- What it does: senses outlet pressure in a gas regulator and seals the gas from the atmosphere. 4,000 a year.
- Datum: its underside at rest; heights in mm.
- Below: a sealing land 0.2 wide on a 52.8 circle, at 0, inside a 56.1 register. Within it lies a support ring from 48 to 51, also at 0.
- Above: a clamp ring with a 48 bore, its edge rounded by 0.5. The room inside is 2 high.
- In the middle: a pusher with a flat face 26 across, moving 0.3 up and 0.75 down.
- Pressure from below: up to 8.2 bar in use, 10.5 at proof. Vacuum occurs during purging.
- The effective area should be at least 1,100 mm², and the part as soft in travel as strength allows.
- Very pure gas, no coatings.

The part must flex, seal and resist corrosion, so it is hard-rolled C-22 foil, 0.15 mm thick. An oversize blank is stretched to shape, trimmed and electropolished.

A flat foil stiffens quickly as it is pushed. One round convolution, from 26 to 49 mm diameter and 1.1 mm high, gives it length to flex. It starts where the pusher's flat face ends, and ends where the clamp's rounded edge begins.

It arches upward, away from the gas, so pressure loads it in tension: at 10.5 bar, 1.05 MPa × 14.2 mm / 0.15 mm = 99 MPa. Bending from the travel comes on top and has to be tested. Small radii of 1.2 mm blend the arch into the flats.

The effective area is about 1,165 mm². The rim is flat out to 55.8 mm, which covers the 52.8 mm land and centres the foil in its register with 0.15 mm a side.

The model, in CadQuery:

```python
"""Diaphragm."""

from math import cos, radians, sin
import cadquery as cq

DIAPHRAGM_D = 55.8
FOIL = 0.15
ARCH_FROM, ARCH_TO, ARCH_ANGLE, FOOT_R = 13, 24.5, 22, 1.2  # one convolution bears the gas in tension; 1165 mm2 effective


def foil_face(side):
    """The points of the convolution's three arcs on the diaphragm's upper (1) or lower (-1) face, from the centre outwards."""
    z, shift = (1 + side) * FOIL / 2, side * FOIL / 2
    crown = (ARCH_TO - ARCH_FROM) / 2 / sin(radians(ARCH_ANGLE)) - FOOT_R
    foot = FOOT_R - shift
    rise = [
        (foot * sin(radians(a)), z + foot * (1 - cos(radians(a))))
        for a in (0, ARCH_ANGLE / 2, ARCH_ANGLE)
    ]
    top = ((ARCH_FROM + ARCH_TO) / 2, z + (FOOT_R + crown) * (1 - cos(radians(ARCH_ANGLE))))
    return (
        [(ARCH_FROM + x, y) for x, y in rise]
        + [top]
        + [(ARCH_TO - x, y) for x, y in reversed(rise)]
    )


upper, lower = foil_face(1), foil_face(-1)

result = (
    cq.Workplane("XZ")
    .lineTo(*lower[0])
    .threePointArc(lower[1], lower[2])
    .threePointArc(lower[3], lower[4])
    .threePointArc(lower[5], lower[6])
    .lineTo(DIAPHRAGM_D / 2, 0)
    .lineTo(DIAPHRAGM_D / 2, FOIL)
    .lineTo(*upper[6])
    .threePointArc(upper[5], upper[4])
    .threePointArc(upper[3], upper[2])
    .threePointArc(upper[1], upper[0])
    .lineTo(0, FOIL)
    .close()
    .revolve(360, (0, 0, 0), (0, 1, 0))
)
```
